At each end of a rail cart's long chain, fingers and ballast must be kept out. Two side plates, 3 mm thick with inner faces 25 mm apart, already cover the flanks. This part closes the top, the bottom and the end. Datum: the axle's axis, x towards the cart's end. The plates stop at x = 6, and their top edge is at 29.7 mm. The chain's tube, 25 wide and 80 high with 1.5 mm walls, ends at x = -100, centred on the axle's height. A 10 mm spacer crosses it at (-112, 33.5). A 45 mm cross tube of the chassis runs 55 mm above the axle, so whatever slides in under it must stay below 32.5 mm. The chain's outer edge runs at a radius of 27 mm, and a 34 mm sprocket hub passes out on one side, the bare 20 mm axle on the other. A 24 mm chain tensioner at x = -45 moves between 39 and 9 mm below the axis. Both plates have 5.5 mm holes at (-80, -40) and (-12, -40). Stay within 60 mm below the axis, because of the rails at crossings. The part must come off for chain work. It sees rain and knocks from stones. Forty a year.

This is a hollow shape with a rounded end, a pocket and stepped sides, and 40 a year won't pay for a mould. I print it in PA12, where the hollow costs nothing extra.

It slides in from the cart's end. Between the side plates it is 25 mm wide. Beyond x = 6.5 it widens to 31 mm and forms its own 3 mm sides, flush with the plates. A 2 mm roof lies over the plates' top edges. It is held only beyond x = 6.5, and a plain strip 105 mm long would let fingers in: with PA12 at 1,700 MPa, 1 N lifts its tip 11 mm. So a 3 mm lip runs down the outside of each plate, 0.3 mm clear of it, to 20 mm above the axis, and joins the part's own sides from x = 6.5 to 20. The tube's mouth is open above the roof, 22 by 6.5 mm, with the chain 5 mm below. So the roof runs on into the tube as a tongue 21 mm wide and 7 mm long, which ends 1 mm short of the spacer. If 50 N lifts the roof's tip, the tongue meets the tube's top wall after 6.5 mm, and the lips still cover the gap by 3 mm. The end wall is 2.5 mm thick, and the chain has 3 mm of room above and 4 mm below and at the end.

Below the chain the part is solid, which gives the two cross screws something to clamp. A pocket there, 26 mm wide, leaves the tensioner its full travel, and a 4 mm hole drains it. The sprocket's hub passes through a 38 mm hole with 2 mm all round. On the other side the bare axle leaves 9 mm, enough for a fingertip to reach the sprocket. I ask the axle's designer for a 20 mm shaft collar there, 32 mm outside and 14 mm wide, set against the sprocket before the cart runs; it passes through the same 38 mm hole and leaves 3 mm. The lowest point is 56 mm below the axle.

The model, in FreeCAD:

```python
"""Sprocket cap. It slides in between a pair of shields, with the snubber in its pocket, and closes top, bottom and end. The origin is on the axle."""

import math
import FreeCAD as App
import Part
from FreeCAD import Vector

AXLE_X = 1030
CHAIN_PITCH = 9.525
SPROCKET_TEETH = 15
GUARD_R = 31
GUARD_WALL = 2.5
HUB_HOLE = 38
TRUNK_W = 25
TRUNK_H = 80
TRUNK_L = 1860
CHAIN_OUT = CHAIN_PITCH / 2 / math.sin(math.pi / SPROCKET_TEETH) + 4.1  # the chain's outer edge, from a sprocket's axis
SHIELD_T = 3
SHIELD_END, SHIELD_TOP, SHIELD_LOW, SPROCKET_CAP_SCREWS = 6, 30, -56, [(-80, -40), (-12, -40)]
LIP_T, LIP_GAP, LIP_LOW, LIP_END = 3, 0.3, 20, 20  # the roof's lips, outside the shields; without them 1 N lifts its tip 11
TONGUE_W, TONGUE_L = 21, 7  # from the roof into the trunk's mouth, 1 short of the spacer
SNUBBER_D = 24
SNUBBER_AT = (-45, -CHAIN_OUT - SNUBBER_D / 2)
CLEAR = {3: 3.4, 4: 4.5, 5: 5.5, 6: 6.6, 8: 9, 12: 12.5}
SIDES = (-1, 1)


def pierce(shape, points, d):
    """Round holes through the shape, along z."""
    box = shape.BoundBox
    return shape.cut([Part.makeCylinder(d / 2, box.ZLength + 2, Vector(x, y, box.ZMin - 1)) for x, y in points])


def outline(points, depth, radius=0):
    """A polygon with rounded corners, extruded by depth to both sides of the XY plane."""
    corners = [Vector(x, y, -depth) for x, y in points]
    solid = Part.Face(Part.makePolygon(corners + corners[:1])).extrude(Vector(0, 0, 2 * depth))
    return solid.makeFillet(radius, upright(solid)) if radius else solid


def upright(solid):
    """The edges along z of an extruded outline: only their centres are on the XY plane."""
    return [e for e in solid.Edges if abs(e.CenterOfMass.z) < 0.01]


def block(x0, x1, y0, y1, z0, z1):
    return Part.makeBox(abs(x1 - x0), abs(y1 - y0), abs(z1 - z0), Vector(min(x0, x1), min(y0, y1), min(z0, z1)))


mouth, top, end, half = TRUNK_L / 2 - AXLE_X + 1, SHIELD_TOP + 2, GUARD_R + GUARD_WALL, TRUNK_W / 2
first, last = [SNUBBER_AT[0] + side * (SNUBBER_D / 2 + 1) for side in SIDES]

cap = outline([(mouth, top), (mouth, -TRUNK_H / 2 - 6), (-70, SHIELD_LOW), (-25, SHIELD_LOW), (end, -38), (end, top)], half + SHIELD_T)
cap = cap.makeFillet(20, [e for e in upright(cap) if abs(e.CenterOfMass.x - end) < 0.01])
cap = pierce(cap, [(0, 0)], HUB_HOLE)
cap = pierce(cap, SPROCKET_CAP_SCREWS, CLEAR[5])

lips = outline(
    [(mouth, LIP_LOW), (LIP_END, LIP_LOW), (LIP_END, top - 7), (LIP_END - 7, top), (mouth, top)],
    half + SHIELD_T + LIP_GAP + LIP_T,
)
cap = cap.fuse(lips).removeSplitter()  # the cuts below leave the lips of it

chain_room = outline([(2 * mouth, -GUARD_R), (GUARD_R, -GUARD_R), (GUARD_R, SHIELD_TOP), (2 * mouth, SHIELD_TOP)], half, 18)
pocket = outline([(first, SHIELD_LOW + 3), (last, SHIELD_LOW + 3), (last, 0), (first, 0)], half, 4)
cap = cap.cut(chain_room.fuse(pocket).removeSplitter())
for side in SIDES:
    cap = cap.cut(block(mouth, SHIELD_END + 0.5, SHIELD_LOW, SHIELD_TOP, side * half, side * (half + SHIELD_T + LIP_GAP)))

tongue = block(mouth - TONGUE_L, mouth + 1, SHIELD_TOP, top, -TONGUE_W / 2, TONGUE_W / 2)  # it closes the trunk's mouth over the chain
cap = cap.fuse(tongue).removeSplitter()
cap = cap.cut(Part.makeCylinder(4 / 2, 4, Vector(SNUBBER_AT[0], SHIELD_LOW, 0), Vector(0, 1, 0)))  # drain

result = cap.removeSplitter()
Part.show(result)
```
